- Holds a conical baffle in the middle of a fire nozzle's mouth.
- Datum: the upstream edge of four radial vanes, z downstream.
- Vanes: stainless, 4 mm thick, welded to the stem from z 0 to 80, inner edges at 10 mm radius. They pass the load to the nozzle body.
- Baffle: M16 × 1.5 through its centre, back at z 122.3, front at z 148.7. A thin nut, 8 mm high, locks it.
- The baffle's position sets the flow, so stem and baffle must be held still while the nut is tightened.
- Room downstream: to z 190.
- Load: 1.6 MPa behind the baffle out to a radius of 43.7 mm, 9.6 kN of pull.
- Fresh water at high speed.
- 300 a year.

The stem is a tension rod in fast water, welded to stainless vanes, so it is bright 304 bar, turned at both ends. The bar stays 20 mm thick where the vanes meet it. Upstream, a 14 mm cone narrows to 4 mm and parts the flow.

The M16 × 1.5 thread runs from z 117.3 to 160.7, long enough to set the baffle along it and add the nut. The weakest section is the 13.7 mm thread relief ahead of the baffle: 9,600 / 147 = 65 MPa, well under the yield of 304.

Past the thread a 13 mm nose carries two milled flats, 10 mm apart. A spanner there holds the stem while the nut is turned, so the vanes' welds don't take the tightening torque.

The model, in FreeCAD:

```python
"""Stem. Here z runs downstream from the axis on which the nozzle tilts: the brief's datum, the vanes' upstream edge, lies at z 268."""

import math
import FreeCAD as App
import Part
from FreeCAD import Vector

BREAK = 0.5  # lead-in on every turned corner

VANE_FROM = 268
STEM_D = 20
THROAT_D = 84
THROAT_Z = 400
FOG_ANGLE = 60
GAP = 6.6
BAFFLE_D = 98
FLARE = 1 / math.tan(math.radians(FOG_ANGLE)) / 2  # rise of the cone for a millimetre of diameter
BAFFLE_FROM = round(THROAT_Z + GAP / math.sin(math.radians(FOG_ANGLE)) - (THROAT_D - 24) * FLARE, 1)
BAFFLE_RIM = round(BAFFLE_FROM + (BAFFLE_D - 24) * FLARE, 1)
BAFFLE_TO = BAFFLE_RIM + 5
STEM_FLATS, STEM_NOSE = 10, (BAFFLE_TO + 12, BAFFLE_TO + 22)  # a spanner holds the stem here, and a pin spanner the baffle, while the nut is turned

# The half section as (diameter, z) corners, up the outside and back down the axis
STEM = [
    (0, VANE_FROM - 14),
    (4, VANE_FROM - 14),
    (STEM_D, VANE_FROM),
    (STEM_D, BAFFLE_FROM - 8 - BREAK),
    (STEM_D - 2 * BREAK, BAFFLE_FROM - 8),
    (13.7, BAFFLE_FROM - 8),  # groove at the end of the M16 x 1.5 thread
    (13.7, BAFFLE_FROM - 5),
    (16, BAFFLE_FROM - 5),
    (16, STEM_NOSE[0] - BREAK),
    (16 - 2 * BREAK, STEM_NOSE[0]),
    (13, STEM_NOSE[0]),
    (13, STEM_NOSE[1] - BREAK),
    (13 - 2 * BREAK, STEM_NOSE[1]),
    (0, STEM_NOSE[1]),
]


def half(points):
    """A face in the XZ plane from (diameter, z) corners."""
    corners = [Vector(d / 2, 0, z) for d, z in points]
    return Part.Face(Part.makePolygon(corners + corners[:1]))


stem = half(STEM).revolve(Vector(0, 0, 0), Vector(0, 0, 1), 360)
for y in (-STEM_FLATS / 2 - 10, STEM_FLATS / 2):
    stem = stem.cut(Part.makeBox(20, 10, 20, Vector(-10, y, STEM_NOSE[0] + 1)))

result = stem.removeSplitter()
Part.show(result)
```
